Outer body of a locking C19 mains connector; it joins a rigid contact carrier, its rear cover, a latch and the cord. Datum: connector face y = 0, cord toward +y, latch up, z = 0 on the axis.

- Enters a recess 29 x 21 mm, 21 deep.
- Carrier 24.6 x 17, y 4 to 38; its slot rims reach the face and stay bare.
- Rear cover 27.4 x 19.8, y 34 to 40.5, then a spout to 48.5.
- Latch frame 11.5 wide, y 6 to 34, stays bare on top and its arm free. Its flange, 14.4 wide, z 7.8 to 8.8, must be held down.
- Cord on the axis, 8.2 mm, PVC sheath, pulled with 100 N.
- Behind the recess: at most 55 long, 38 wide, and 17 below the axis.
- Pulled out by finger and thumb at the sides.
- 100,000 a year.

PVC moulded over the whole stack locks carrier, cover and latch flange together with no fasteners, and fuses to the sheath. From the spout to the guard's end it bonds 18.5 mm of cord: 100 / (π x 8.2 x 18.5) = 0.21 MPa.

The nose is 28 x 20 mm, which leaves 0.5 a side in the recess and about 1.5 to 1.7 mm of PVC over the carrier. At y = 21 it steps out to a 33.5 x 25 grip, thick enough to cover the rear cover. Four grooves, 0.8 deep, rib each side for the fingers; a fifth sets off the rim behind them.

A grooved guard, 21 mm long, spreads the cord's bending. The body ends 46 mm behind the recess.

Four round holes underneath come from pins that cradle the carrier and cover in the mould and press the latch frame against the cavity, so that melt cannot run over it.

The model, in CadQuery:

```python
"""Connector body."""

from math import radians, tan
import cadquery as cq

DRAFT = 1
FINE_DRAFT = 0.5
PLAY = 0.2  # between mouldings that the overmoulds then lock
CORD_D = 8.2
GUARD_L, GUARD_ROOT_D, GUARD_TIP_D = 21, 15.5, 14
GUARD_GROOVES, GUARD_GROOVE = (8, 16), 1.3
GUARD_HOLES, GUARD_HOLE_D = (4, 12), 1.8  # left by the pins that centre the cord
NOSE_W, NOSE_H, NOSE_L, NOSE_R = 28, 20, 21, 3.8  # IEC 60320 C19
POLE_PITCH, EARTH_DROP = 13, 8  # IEC 60320 C19
SLOT_H, SLOT_WS, SLOT_RIM, FACE_SKIN = 2.6, (6.4, 6.4, 7.2), 1, 4  # line, neutral, earth
POLES = ((-POLE_PITCH / 2, EARTH_DROP / 2), (POLE_PITCH / 2, EARTH_DROP / 2), (0, -EARTH_DROP / 2))
HANDLE_W, HANDLE_H, HANDLE_END, HANDLE_R, HANDLE_FLAT = 33.5, 25, 46, 3.5, 23
RIB_START, RIB_PITCH, RIB_GROOVES, GROOVE_W, GROOVE_DEPTH, RIM_Y = 25.8, 3.1, 4, 1.2, 0.8, 41.6
NOSE_EDGE_R, RIB_EDGE_R = 0.6, 0.5
PROP_X, PROP_YS, PROP_D = 10.5, (23.4, 38.3), 3  # underneath, where four pins cradle carrier and cover in the mould
CARRIER_W, CARRIER_H, CARRIER_R, CARRIER_END, SPIGOT_L = 24.6, 17, 2.3, 38, 4  # walls of 2, and 1.5 under the latch
COVER_WALL = 1.4
COVER_PLATE = 2.5
COVER_END = 48.5
SPOUT_DS = (14.4, 10.6)
BARB_Y, BARB_Z, BARB_L, BARB_W, BARB_H = 35.3, -2, 0.8, 3, 0.45  # off centre, so that the cover snaps on one way up
SEAT_Z, FLANGE_Y, FLANGE_W, FLANGE_T, KEY_Y, KEY_H = 7.8, 4.5, 14.4, 1, 24, 1
FRAME_W, FRAME_YS, FRAME_END_T = 11.5, (6, 34), 1
WINDOW_W = 8.4  # the opening in the latch frame, in which its arm moves


def cord_guard():
    """A grooved guard along +y from the origin."""
    guard = (
        cq.Workplane()
        .polyline([(0, -1), (GUARD_ROOT_D / 2, -1), (GUARD_TIP_D / 2, GUARD_L - 0.1), (0, GUARD_L)])
        .close()
        .revolve(360, (0, 0, 0), (0, 1, 0))
        .edges("%CIRCLE")
        .edges(">Y")
        .fillet(1.2)
    )
    outer = GUARD_GROOVE / 2 + 0.2
    inner = outer - 2 * GUARD_GROOVE / tan(radians(80))
    for y in GUARD_GROOVES:
        x = GUARD_ROOT_D / 2 - (GUARD_ROOT_D - GUARD_TIP_D) / 2 * y / GUARD_L
        groove = (
            cq.Workplane()
            .polyline([
                (x + GUARD_GROOVE, y - outer),
                (x + GUARD_GROOVE, y + outer),
                (x - GUARD_GROOVE, y + inner),
                (x - GUARD_GROOVE, y - inner),
            ])
            .close()
            .revolve(360, (0, 0, 0), (0, 1, 0))
        )
        guard = guard.cut(groove)
    holes = (
        cq.Workplane()
        .pushPoints([(0, y) for y in GUARD_HOLES])
        .circle(GUARD_HOLE_D / 2)
        .extrude(GUARD_ROOT_D / 2, both=True)
    )
    return guard.cut(holes)


def across(y):
    """A sketch plane with x to the right and z up; extrusions run toward the face."""
    return cq.Workplane("XZ", origin=(0, y, 0))


def cord_end(y0, y1, d=CORD_D):
    """The cord's sheath where it lies in a moulding."""
    return across(y0).circle(d / 2).extrude(y0 - y1)


def rounded_rect(width, height, radius):
    return cq.Sketch().rect(width, height).vertices().fillet(radius)


def carrier_outside():
    section = rounded_rect(CARRIER_W, CARRIER_H, CARRIER_R)
    start = across(CARRIER_END - SPIGOT_L)
    carrier = start.placeSketch(section).extrude(CARRIER_END - SPIGOT_L - FACE_SKIN, taper=FINE_DRAFT)
    carrier = carrier.union(across(CARRIER_END - SPIGOT_L).placeSketch(section).extrude(-SPIGOT_L))
    for (x, z), width in zip(POLES, SLOT_WS):
        slot = rounded_rect(width + 2 * SLOT_RIM, SLOT_H + 2 * SLOT_RIM, 0.3)
        carrier = carrier.union(across(0).center(x, z).placeSketch(slot).extrude(-FACE_SKIN, taper=-FINE_DRAFT))
    seat = (  # the latch's seat
        across(FRAME_YS[1])
        .polyline([
            (-FLANGE_W / 2, SEAT_Z),
            (FLANGE_W / 2, SEAT_Z),
            (FLANGE_W / 2 + FLANGE_T, SEAT_Z + FLANGE_T),
            (-FLANGE_W / 2 - FLANGE_T, SEAT_Z + FLANGE_T),
        ])
        .close()
        .extrude(FRAME_YS[1])
    )
    key = cq.Workplane(origin=(0, KEY_Y, SEAT_Z)).box(  # a key in the latch's window takes its pull
        WINDOW_W - PLAY, FRAME_YS[1] - FRAME_END_T - PLAY / 2 - KEY_Y, KEY_H, centered=(True, False, False)
    )
    barbs = (  # a barb on each side holds the rear cover on
        cq.Workplane(origin=(0, 0, BARB_Z))
        .polyline([
            (-CARRIER_W / 2 - BARB_H, BARB_Y),
            (CARRIER_W / 2 + BARB_H, BARB_Y),
            (CARRIER_W / 2, BARB_Y + BARB_L),
            (-CARRIER_W / 2, BARB_Y + BARB_L),
        ])
        .close()
        .extrude(BARB_W / 2, both=True)
    )
    return carrier.cut(seat).union(key).union(barbs)


def cover_outside():
    """A skirt over the carrier, a plate on its end, and a spout for the cord."""
    skirt = rounded_rect(CARRIER_W + 2 * COVER_WALL, CARRIER_H + 2 * COVER_WALL, CARRIER_R + COVER_WALL)
    spout = cq.Solid.makeCone(
        SPOUT_DS[1] / 2,
        SPOUT_DS[0] / 2,
        COVER_END - CARRIER_END - COVER_PLATE,
        pnt=cq.Vector(0, COVER_END, 0),
        dir=cq.Vector(0, -1, 0),
    )
    return (
        across(CARRIER_END - SPIGOT_L)
        .placeSketch(skirt)
        .extrude(-SPIGOT_L - COVER_PLATE, taper=DRAFT)
        .union(cq.Workplane(obj=spout))
    )


def latch_outside():
    """Flange and frame; the frame lies flush with the nose and steps up with the handle."""
    flange = cq.Workplane(origin=(0, FLANGE_Y, SEAT_Z)).box(
        FLANGE_W, FRAME_YS[1] - FLANGE_Y, FLANGE_T, centered=(True, False, False)
    )
    frame = (
        cq.Workplane(origin=(0, sum(FRAME_YS) / 2, SEAT_Z + FLANGE_T))
        .rect(FRAME_W, FRAME_YS[1] - FRAME_YS[0])
        .extrude(HANDLE_H / 2 - SEAT_Z - FLANGE_T, taper=DRAFT)
    )
    shoulder = [(NOSE_L + z * tan(radians(DRAFT)), z) for z in (NOSE_H / 2, HANDLE_H / 2)]
    step = (
        cq.Workplane("YZ")
        .polyline([(0, NOSE_H / 2), *shoulder, (0, HANDLE_H / 2)])
        .close()
        .extrude(FRAME_W, both=True)
    )
    return frame.cut(step).union(flange)


def band(width, height, y0, y1, radius, edge=0):
    """The upper half of a length of the connector, drafted from z = 0, with round corners and soft ends."""
    part = (
        cq.Workplane(origin=(0, (y0 + y1) / 2, 0))
        .rect(width, y1 - y0)
        .extrude(height / 2, taper=DRAFT)
        .faces(">Z")
        .edges("|Y")
        .fillet(radius)
    )
    if edge:
        part = part.faces("<Y or >Y").edges("not <Z").fillet(edge)
    return part


def connector_form():
    """The outside of the connector: nose, ribbed handle, rim and guard."""
    grooves = [RIB_START + k * RIB_PITCH for k in range(RIB_GROOVES)] + [RIM_Y - GROOVE_W]
    ribs = zip([NOSE_L] + [y + GROOVE_W for y in grooves], grooves + [HANDLE_END])
    nose = (
        band(NOSE_W, NOSE_H, -1, NOSE_L + 1, NOSE_R)
        .cut(across(0).rect(2 * NOSE_W, 2 * NOSE_H).extrude(2))
        .faces("<Y")
        .edges("not <Z")
        .fillet(NOSE_EDGE_R)
    )
    form = band(
        HANDLE_W - 2 * GROOVE_DEPTH, HANDLE_H - 2 * GROOVE_DEPTH, NOSE_L + 1, HANDLE_END - 1, HANDLE_R - GROOVE_DEPTH
    )
    for y0, y1 in ribs:
        form = form.union(band(HANDLE_W, HANDLE_H, y0, y1, HANDLE_R, RIB_EDGE_R))
    form = form.union(band(HANDLE_FLAT, HANDLE_H, NOSE_L + 1, grooves[-1] - 1, RIB_EDGE_R)).union(nose)
    form = form.union(form.mirror("XY"))
    form = form.union(cord_guard().translate((0, HANDLE_END, 0)))
    for x in (-PROP_X, PROP_X):
        for y in PROP_YS:
            prop = cq.Solid.makeCone(
                PROP_D / 2,
                PROP_D / 2 - 0.1,
                (HANDLE_H - CARRIER_H) / 2 + CARRIER_R,
                pnt=cq.Vector(x, y, -HANDLE_H / 2),
                dir=cq.Vector(0, 0, 1),
            )
            form = form.cut(cq.Workplane(obj=prop))
    return form


def make_connector_body():
    return (  # the melt that runs into the rear cover's windows is left out
        connector_form()
        .cut(carrier_outside())
        .cut(cover_outside())
        .cut(latch_outside())
        .cut(cord_end(CARRIER_END, HANDLE_END + 2 * GUARD_L))
    )


result = make_connector_body()
```
